- Holds the last eye that a sewing machine's cover thread passes before a swinging hook takes it.
- Fixing point: an M4 screw in an upright iron face, which ends 6.2 mm below the screw.
- Eye, measured from the screw's axis and that face: 1.7 mm to the right, 66.6 mm down and 7.2 mm behind the face's plane.
- The hook's blade sweeps past 0.4 mm below the eye, so the height is set at assembly, by up to 1 mm either way.
- A finger on the blade stands 1.5 mm above it and sweeps past behind the eye, 2.5 mm from the eye's axis.
- The thread pulls with 2 N at most and runs all day over the same edge.
- A clamped spacer, 8 mm in diameter, bears on the front.
- Needed: 300 a year.

The eye hangs about 60 mm below the iron, so the guide is a strip that reaches down and then turns back under it. Folded sheet does this in one piece with one bend.

I take 1.5 mm mild steel, 9 mm wide. With 2 N of thread pull at the bottom it bends about 0.3 mm, which is mostly fore and aft and hardly changes the gap over the blade. The bend has an inside radius of one thickness.

The screw hole is a slot, 4.5 mm wide with 2 mm of travel, which gives the 1 mm of height setting either way. The foot tapers to a small round end about a 1.5 mm eye, to keep metal away from the hook. An end of 2.1 mm radius would clear the finger by 0.4 mm, and by only 0.1 mm when the full pull bends the strip to the rear. Folded sheet varies by 0.2 mm or so, and the slot sets only the height, so the end is cut to 1.6 mm radius. That leaves 0.85 mm of steel round the eye, or 0.55 mm beside its rounded edges, and clears the finger by 0.9 mm, and by 0.6 mm under full pull. The gap is checked at assembly too.

Thread would soon saw into soft steel. The guide is therefore case-hardened after cutting, folding and drilling, and nickel-plated. Sharp edges at the eye would fray the thread: both are rounded to 0.3 mm before hardening, and polished after it, before plating.

CAD program (OpenSCAD, mm):

```openscad
// Spreader guide.
//
// Drawn in the machine's coordinates: x to the right, y to the rear, z up.
// The screw's axis lies at x = 24, z = 157, and the iron face at y = -20.

$fn = 96;

PANEL = -20;
SHEET = 1.5;
COVER_EYE = [25.7, -12.8, 90.4];  // where the cover thread leaves its guide
SHIELD_POST = [24, 157];

x = SHIELD_POST[0];
z = SHIELD_POST[1];
eye = [COVER_EYE[0], COVER_EYE[1]];
bottom = COVER_EYE[2];
top = z + 6;

eye_d = 1.5;
eye_rounding = 0.3;
eps = 0.01;

// Points on an arc about c, from angle a to angle b
function arc(c, r, a, b) =
    let (n = ceil($fn * abs(b - a) / 360))
    [for (i = [0:n]) let (t = a + (b - a) * i / n) c + r * [cos(t), sin(t)]];

// Folded sheet
module sheet() {
    bend = [PANEL + SHEET, bottom + 2 * SHEET];

    translate([x - 4.5, 0, 0])
        rotate([90, 0, 90])
            linear_extrude(9)
                polygon(concat(
                    [[PANEL + 10, bottom], [PANEL + 10, bottom + SHEET]],
                    arc(bend, SHEET, 270, 180),
                    [[PANEL, top], [PANEL - SHEET, top]],
                    arc(bend, 2 * SHEET, 180, 270)
                ));
}

// Outline from above, narrowing to the eye
module plan() {
    linear_extrude(200)
        polygon(concat(
            [
                [x - 4.5, PANEL - 2],
                [x + 4.5, PANEL - 2],
                [x + 4.5, PANEL + 2]
            ],
            arc(eye, 1.6, 0, 180),
            [[x - 4.5, PANEL + 2]]
        ));
}

// Slot for the screw
module slot() {
    translate([x, PANEL + 1, z])
        rotate([90, 0, 0])
            linear_extrude(4)
                hull()
                    for (s = [-1, 1])
                        translate([0, s]) circle(d = 4.5);
}

// Thread eye
// Both edges of the eye are rounded for the thread, and polished after hardening
module bore() {
    mouth = eye_d / 2 + eye_rounding;

    translate(COVER_EYE)
        rotate_extrude()
            polygon(concat(
                [[0, -eps], [mouth, -eps]],
                arc([mouth, eye_rounding], eye_rounding, 270, 180),
                arc([mouth, SHEET - eye_rounding], eye_rounding, 180, 90),
                [[mouth, SHEET + eps], [0, SHEET + eps]]
            ));
}

module spreader_guide() {
    difference() {
        intersection() {
            sheet();
            plan();
        }
        slot();
        bore();
    }
}

spreader_guide();
```
